In the cylinder that balances a robot's arm, this rod only ever pulls: oil at up to 300 bar acts on the ring between a 63 mm bore and the 40 mm rod, which makes 56 kN. From the shoulder where the piston seats, the piston reaches back 40 mm, first with a plain bore of 25.8 mm for 11 mm and then with an M24×2 thread, and oil must not leak along that joint, for which a 21 × 3 mm O-ring is at hand; the other way, an eye with an M24×2 thread 36 mm deep seats at 390 mm. Between them the rod slides 221 mm through a 40 mm bush and a lip seal, in clean room air, and 300 are needed a year.

Since the rod never pushes, it cannot buckle, and its weakest place is the neck under the O-ring. Oil creeps between piston and shoulder as far as the ring and pushes them apart, so this neck carries more than the rod's 56 kN: 30 MPa on the ring between 63 and 21 mm, or 2771 mm², makes 83 kN. At 21 mm diameter the neck has 346 mm², which gives about 240 MPa. 42CrMo4, quenched and tempered, yields at 650 MPa or more. The load also repeats with every move, but 300 bar is only where the burst disc opens: in work the oil stays between 135 and 257 bar, so the stress swings by 49 MPa to either side of 157 MPa. The groove's sharp corners may treble that swing to about 150 MPa, where the steel lastingly bears about 300 MPa, which leaves a good margin.

The rod is turned with a thread at each end, ground to 39.91 mm, and hard-chromed 15 µm thick to 39.94 mm for the lip seal, with the ends masked.

The piston joint is sealed on the rod itself. A groove 21 mm across and 4 mm wide lies between the shoulder and a 3 mm collar, and in the piston's bore it squeezes the O-ring from 3 to 2.4 mm. The collar, 25.76 mm across, also centres the piston, which a thread alone would not do. The other threaded end is 32 mm long and stops 4 mm short of the end of the eye's thread, so the shoulder seats.

CAD program (FreeCAD, mm):

```python
"""Piston rod."""

import FreeCAD as App
import Part
from FreeCAD import Vector

SLIP = 0.04  # comes off a spigot
RUN = 0.06  # play of a running fit


def turn(profile):
    """Revolves (radius, height) about the frame's z."""
    points = [Vector(r, 0, z) for r, z in profile]
    face = Part.Face(Part.makePolygon(points + points[:1]))
    return face.revolve(Vector(0, 0, 0), Vector(0, 0, 1), 360)


ROD_D = 40
ROD_LENGTH = 390
ROD_THREAD = (24, 2)
ROD_STUD = 32
ROD_NECK, PISTON_GLAND, ROD_COLLAR = (21, 4), 25.8, 3  # an O-ring between the rod's shoulder and a collar seals the piston on the rod

ROD_SPIGOT, ROD_SPIGOT_R = ROD_NECK[1] + ROD_COLLAR, (PISTON_GLAND - SLIP) / 2
ROD_RELIEF = [(ROD_THREAD[0] / 2, -ROD_NECK[1]), (ROD_NECK[0] / 2, -ROD_NECK[1]), (ROD_NECK[0] / 2, 0)]
ROD_RING_GROOVE = [(ROD_SPIGOT_R, -ROD_NECK[1]), (ROD_NECK[0] / 2, -ROD_NECK[1]), (ROD_NECK[0] / 2, 0)]
ROD_STUD_END = [(0, -ROD_STUD), (ROD_THREAD[0] / 2 - 1.5, -ROD_STUD), (ROD_THREAD[0] / 2, 1.5 - ROD_STUD), *ROD_RELIEF]
ROD_SHOULDER = [(ROD_D / 2 - 1, 0), ((ROD_D - RUN) / 2, 3)]
ROD_END = ROD_STUD_END + ROD_SHOULDER
ROD_PISTON_END = [
    *[(r, z - ROD_SPIGOT) for r, z in ROD_STUD_END],
    (ROD_SPIGOT_R - 0.5, -ROD_SPIGOT),
    (ROD_SPIGOT_R, 0.5 - ROD_SPIGOT),
    *ROD_RING_GROOVE,
    *ROD_SHOULDER,
]
ROD_EYE_END = [(r, ROD_LENGTH - z) for r, z in ROD_END]
ROD_PROFILE = ROD_PISTON_END + ROD_EYE_END[::-1]

result = turn(ROD_PROFILE)
Part.show(result)
```
